- Closes the outer face of a plastic end cap on a ball-guided table, and holds a spring wire in the cap.
- Position: y from the slide's centre line, z from its mounting face.
- Cap: 60 wide, from z 17 to z 29.5, with legs outside y ±21.2 and its bridge above z 24.
- Two M2 countersunk screws at y ±21, z 26.75 pass through to the table; their heads may not stand out.
- Wire: 0.8 mm, in a slot 0.77 deep, from y 18.55 out to 24.05 and up to z 23.5, on both sides.
- Fixed rails pass through: flanks at y ±20, tops at z 23, each with a ball groove about 2.8 mm high at z 20. The plate may not touch them, but should leave little room for dirt.
- Wiped with alcohol and water. 600 a year.

The plate has to press 0.03 mm of standing wire into its slot and seat two screw heads. Stainless sheet, 1.52 mm thick, does both. The 4.5 mm countersinks go 1.15 mm deep and leave a short straight hole below. At 600 a year the outline is laser-cut, and the sinks follow in a jig.

The outline follows the cap, with the same chamfered outer corners. It clears the rail tops by 1 mm. At ball height a small lip on each leg reaches toward the rail: its land stands 0.55 mm off the flank, and its tip enters the groove by 0.2 mm. The lip narrows the way in for dirt and covers most of the wire's leg. It is only 1 mm high at the tip, well inside the groove's opening, so steel doesn't touch the ground raceway.

The part in CadQuery (millimetres):

```python
"""End plate. x is the slide's y, y is up from the balls at the slide's z 20, and z = 0 lies on the cap."""

import cadquery as cq

WIDTH = 60
CLEAR = {2: 2.2, 2.5: 2.9, 3: 3.4, 4: 4.5}
RIB_OUT = 20
RACE_Y, RACE_Z = 20.6, 20  # centre line of the loaded balls
TABLE_EDGE = 1
LEG_Z = 17
LEG_Y = 2 * RACE_Y - RIB_OUT
DECK_Z = 24
CAP_TOP = 29.5
PLATE_T = 1.52
CAP_SCREW_Y = 21
CAP_SCREW_Z = 26.75
LIP_Y, LIP_ROOT, LIP_TIP, LIP_LAND = 19.4, 1.25, 0.5, 20.15  # the plastic cap's lip, which lifts the balls off the rail
SINK_D, PLATE_CORNER_R = 4.5, 0.5
PLATE_SETBACK = 0.4  # the steel plate's lip stands further off the raceway than the cap's
SIDES = (-1, 1)


def both_sides(half):
    """A closed outline from its right half."""
    return half + [(-u, v) for u, v in reversed(half)]


def cap_section(setback=0):
    """Outline of an end cap and of its plate, about the height of the balls."""
    top, deck, low = CAP_TOP - RACE_Z, DECK_Z - RACE_Z, LEG_Z - RACE_Z
    land, tip = LIP_LAND + setback, LIP_Y + setback
    lip = [(LEG_Y, LIP_ROOT), (land, LIP_ROOT), (tip, LIP_TIP), (tip, -LIP_TIP), (land, -LIP_ROOT), (LEG_Y, -LIP_ROOT)]
    return both_sides([(LEG_Y, deck), *lip, (LEG_Y, low), (WIDTH / 2, low), (WIDTH / 2, top)])


def is_leg_corner(edge):
    """The corners on the inside of the legs, but for those at their feet."""
    c = edge.Center()
    return abs(abs(c.x) - LEG_Y) < 0.01 and c.y > LEG_Z - RACE_Z + 0.01


plate = (
    cq.Workplane("XY")
    .polyline(cap_section(PLATE_SETBACK))
    .close()
    .extrude(PLATE_T)
    .edges("|Z and (<X or >X)")
    .chamfer(TABLE_EDGE)
    .edges("|Z")
    .filter(is_leg_corner)
    .fillet(PLATE_CORNER_R)
    .faces(">Z")
    .workplane(origin=(0, 0, 0))
    .pushPoints([(s * CAP_SCREW_Y, CAP_SCREW_Z - RACE_Z) for s in SIDES])
    .cskHole(CLEAR[2], SINK_D, 90)
)

result = plate
```
